A small table tripod carries a camera stabilizer. Its three legs fold down together into a round grip 34 mm across. Design one leg; positions run along it from the pivot axis.
- Pivot: a 3 mm steel pin, 11.5 mm from the tripod's centre and 27 mm above the table, in a hub slot 13 mm wide. A wave washer works at 0.5 mm height on each side.
- Open, the leg slopes down 11° and rests under a flat stop 5 mm above the pivot line, which reaches 4.5 mm outward along the leg.
- The feet stand on a circle of 230 mm or more.
- A rubber strip 112 × 16 × 1.6 mm is bonded underneath, from 9 to 121 mm. A rubber pad 107 × 17 × 1 mm lies flush in the back, from 11 to 118 mm.
- Up to 50 N upward at the foot's outer end.
- Knocks, sweat, 0 to 40 °C.
- 90,000 a year.

The leg is a cantilever that must also feel like a third of a handle. At 90,000 a year I mould it in PA6-GF30.

The slot less two washers leaves a tongue 12 mm wide. The back is an arc of 17 mm radius about the folded grip's axis, with a 1 mm recess for the pad. Overall the leg reaches 123 mm from the pivot.

It is cored from below in two rows of four cells, with ribs of 1.5 to 2 mm between them. The side walls are still up to 4.5 mm thick at the pivot line, because wider cells would take the land to which the strip is bonded. These walls set last and can sink or hold voids, so the mould must be gated into the 4 mm wall at the outer end, which joins them, and held under pressure until they set. The tongue is cored too, but stays solid round the pin. At the first cells, 50 N × 106 mm = 5.3 N·m meets a section modulus near 115 mm³: about 46 MPa, roughly half the strength of damp material.

The sides are widest at the pivot line, where the mould parts, and lean in both ways. A side pin in the mould forms the 3.2 mm pivot hole.

CAD program (CadQuery, mm):

```python
"""Leg."""

import cadquery as cq

DRAFT = 1
HUB_R = 17
PIVOT_R = 11.5
TONGUE_W = 12
TONGUE_R = 5
LEG_L = 123
LEG_ROOT = 8
LEG_TAPER = 1.3
LEG_PAD_T = 1


def mirrored(half):
    return [*half, *[(-x, y) for x, y in reversed(half)]]


def leg_crown(inset):
    """The leg's back is a piece of the round grip that the three legs make when folded."""
    return (
        cq.Workplane("YZ", origin=(LEG_ROOT, 0, -PIVOT_R))
        .circle(HUB_R - inset)
        .extrude(LEG_L + 5 - LEG_ROOT)
    )


def make_leg_pad():
    x0, x1 = LEG_ROOT + 3, LEG_L - 5
    return (
        cq.Workplane("XY", origin=((x0 + x1) / 2, 0, 0))
        .box(x1 - x0, 17, 8, centered=(True, True, False))
        .edges("|Z")
        .fillet(3)
        .intersect(leg_crown(0))
        .cut(leg_crown(LEG_PAD_T))
    )


grip, crown = make_leg_pad(), leg_crown(0)

side = (
    cq.Workplane("XZ")
    .polyline([(LEG_ROOT + 0.3, -7), (LEG_L - 1.5, -7), (LEG_L, 0), (LEG_L - 1, 6), (LEG_ROOT + 0.3, 6), (LEG_ROOT, 0)])
    .close()
    .extrude(12, both=True)
)
sole = (
    cq.Workplane("XY", origin=(0, 0, -5))
    .box(130, 30, 5, centered=(False, True, False))
    .rotate((0, 0, 0), (0, 1, 0), -LEG_TAPER)
    .translate((0, 0, -TONGUE_R))
)
leg = (
    cq.Workplane("YZ", origin=(LEG_ROOT, 0, 0))
    .polyline(mirrored([(8, -6), (11.2, -2), (11.5, 0), (11.3, 6)]))
    .close()
    .extrude(LEG_L - LEG_ROOT)
    .intersect(crown)
    .intersect(side)
    .cut(sole)
)

tongue_section = (
    cq.Workplane("YZ", origin=(-6, 0, 0))
    .polyline(mirrored([(TONGUE_W / 2 - 0.1, -6), (TONGUE_W / 2, 0), (TONGUE_W / 2 - 0.1, 6)]))
    .close()
    .extrude(18)
)
tongue = (
    cq.Workplane("XZ")
    .moveTo(0, TONGUE_R)
    .threePointArc((-TONGUE_R, 0), (0, -TONGUE_R))
    .lineTo(6, -TONGUE_R)
    .lineTo(LEG_ROOT + 2, -4)
    .lineTo(LEG_ROOT + 2, TONGUE_R)
    .close()
    .extrude(7, both=True)
    .intersect(tongue_section)
)

# cored from below, but solid round the pin
root_core = (
    cq.Workplane("XY", origin=((3.8 + LEG_ROOT + 0.8) / 2, 0, -6))
    .rect(LEG_ROOT + 0.8 - 3.8, 4.8)
    .extrude(8.4, taper=DRAFT)
)
pockets = (
    cq.Sketch()
    .rarray(27.5, 8, 4, 2)
    .rect(26, 6.2)
    .reset()
    .vertices()
    .fillet(1)
    .reset()
)
leg_cores = (
    cq.Workplane("XY", origin=(23.5 + 1.5 * 27.5, 0, -6))
    .placeSketch(pockets)
    .extrude(7.7, taper=DRAFT)
)
pin_hole = cq.Workplane("XZ").circle(1.6).extrude(7, both=True)

result = leg.union(tongue).cut(grip).cut(root_core).cut(leg_cores).cut(pin_hole)
```
